We need the seal for a fixed plastic divider in a pneumatic vane drive. It must stop air on all four sides of the divider: at the turning Ø15 hub, at the Ø37 chamber wall, and at the two end walls, 26 apart. The hub's metal is 23 long. On each end of it sits a nitrile ring that turns with it and, squeezed by the end wall, fills the last 1.5 out to about Ø15.

The divider is a half ring with a section of 10.65 x 25.75. A groove 3.2 wide runs right round this section and leaves a core of 8 x 23, centred between hub and wall. The groove's floor is therefore 1.5 from the surface to be sealed on every side. The seal has to be put on over the divider's end.

Pressure is up to 7 bar from either side. The hub turns back and forth by 180° at 450°/s, greased. The air is dry and filtered. We build 200 drives a year, with one seal in each.

Four straight seals would leak where they meet, so this is one closed frame. It is pressed from nitrile, which suits air and grease, in a two-plate mould.

The opening is 8 x 23, the same as the groove's core. The outside is 11.6 x 26.6, which stands 0.3 into the hub, the wall and both ends. The rubber is 1.8 thick in a space of 1.5, a squeeze of 17%. That closes the gap without gripping the hub hard. On the last 1.5 at each end of the hub the frame presses on the nitrile ring, which gives way, so the squeeze there is below 17%. These two corners are the likeliest to leak, and the first drives must be leak-tested at 7 bar from either side.

At 2.3 wide it leaves 0.9 in the groove for the squeezed rubber to spread into. The outer edges are rounded to 0.6, so the hub doesn't catch a sharp lip when it reverses. To pass over the divider the frame stretches from 62 to about 73 mm round the inside, 17%, which nitrile takes easily.

The model, in CadQuery:

```python
"""Stopper seal. A closed nitrile frame that seals on hub, bore and both end walls."""

import cadquery as cq

SQUEEZE = 0.3  # how far the seal stands into the hub, the chamber wall and both end walls
CHAMBER_D, CHAMBER_H = 37, 26
HUB_D = 15
RUBBER_T = 1.5
FRAME_W = 2.3


def frame_outline(grow):
    """The section of the chamber on +x, grown all round."""
    return (
        cq.Workplane("XZ")
        .center((HUB_D + CHAMBER_D) / 4, 0)
        .rect((CHAMBER_D - HUB_D) / 2 + 2 * grow, CHAMBER_H + 2 * grow)
    )


seal = (
    frame_outline(SQUEEZE)
    .extrude(FRAME_W / 2, both=True)
    .faces("<Y or >Y")
    .edges()
    .fillet(0.6)
    .cut(frame_outline(-RUBBER_T).extrude(FRAME_W, both=True))
)

result = seal
```
